For an engineer who fits a guard inside a powder hopper:

- With the lid off, it must keep an arm away from a turning agitator, to ISO 13857.
- The agitator's highest point is 327 mm below the grid's underside.
- It sits in a conical hopper, where the inside is 228.2 mm across at this height. The wall is 1.5 mm sheet.
- Cohesive powder is poured through it by scoop or bag, so it should block as little as possible.
- Washed with the hopper; no pockets or sharp edges.
- 12 a year.

ISO 13857 allows square openings up to 40 mm if the danger is at least 200 mm behind them. The agitator is 327 mm away, so I can use the full 40. The next larger class would ask 850 mm, which the hopper doesn't have.

Five rows of five openings with 4 mm bars between them fill the circle. The outer ones are cut off by an 8 mm rim, which gives the weld something solid to join. The disc is 228 across, about 0.1 clear of the wall.

I laser-cut it in one piece from 3 mm 316L. Crossed rods would need dozens of welds, each a place where powder lodges. The corners of the openings have a 2 mm radius so they wipe clean. It is polished after welding.

The part in CadQuery (millimetres):

```python
"""Hopper grid. With the lid off it keeps an arm from the agitator: ISO 13857 asks 200 behind square openings of 40."""

import cadquery as cq

GRID_D = 228
GRID_T = 3
GRID_RIM = 8
GRID_MESH = 40
GRID_BAR = 4
GRID_ROWS = 5
GRID_R = 2

openings = (
    cq.Workplane("XY")
    .rarray(GRID_MESH + GRID_BAR, GRID_MESH + GRID_BAR, GRID_ROWS, GRID_ROWS)
    .rect(GRID_MESH, GRID_MESH)
    .extrude(-GRID_T)
    .intersect(cq.Workplane("XY").circle(GRID_D / 2 - GRID_RIM).extrude(-GRID_T))
    .edges("|Z")
    .fillet(GRID_R)
)

result = cq.Workplane("XY").circle(GRID_D / 2).extrude(-GRID_T).cut(openings)
```
